Eight aluminium-cased battery cells are pressed into a row between two end plates and tied by a steel plate along each side. The cells have only a thin film wrap. Design the insulation between the cells and the metal on one side of the row.

Sizes in mm; heights are from the cells' underside:

- Cells: 116 high, forming one flat side face.
- End plates: 413.6 apart once the row is pressed. Each has an aluminium flange that reaches 36 along the row, 2 away from the cells and up to a height of 112.
- Steel side plate: heights 10 to 106, with two posts that go on upward, 4.5 from the cells. Four pressed beads on it, each 150 long, end 1 from the cells.
- The insulation goes in after the row is pressed and before the side plate is bolted on.
- Up to 58.4 V in the pack; flame-retardant; no upkeep for the life of the pack.
- Two rows per module, both sides lined: 40,000 a year.

Neighbouring cell cases are not at the same potential, and one steel plate runs past all eight. If the film were worn through on two of them, the plate would join them. A continuous sheet over the whole side prevents that.

I cut it from flame-retardant polycarbonate on a steel-rule die; a plain rectangle needs nothing more. It is 1 mm thick, exactly the space under the beads, so the bolted side plate holds it against the cells without adhesive. A thinner sheet would lie loose there. It also slides easily into the 2 mm gap behind the end plates' flanges.

The length is 413.1 mm, 0.5 less than the distance between the end plates, so it goes in after pressing without buckling. The height is the cells' full 116 mm. That carries it 10 mm past the steel plate's upper and lower edges, except at the two posts, and 4 mm above the flanges. The corners are rounded to 2 mm.

CAD program (OpenSCAD, mm):

```openscad
// Side liner, drawn flat and centred on the origin: x runs along the row, y is height, and the cells' underside lies at y = -58.

$fn = 96;

CELL_T = 50;
CELL_H = 116;
CELL_COUNT = 8;
PAD = 1.4;
CELL_PITCH = CELL_T + PAD;
PAD_Y = [for (k = [0 : CELL_COUNT]) (k - CELL_COUNT / 2) * CELL_PITCH];
LINER = 1;
END_LINER = 0.5;
LINER_R = 2;
ROW_HALF = PAD_Y[CELL_COUNT] + PAD / 2 + END_LINER;  // to the end plates
length = 2 * ROW_HALF - END_LINER;
width = CELL_H;
t = LINER;

module sheet() {
    linear_extrude(height = t, center = true)
        offset(r = LINER_R)
            square([length - 2 * LINER_R, width - 2 * LINER_R], center = true);
}

sheet();
```
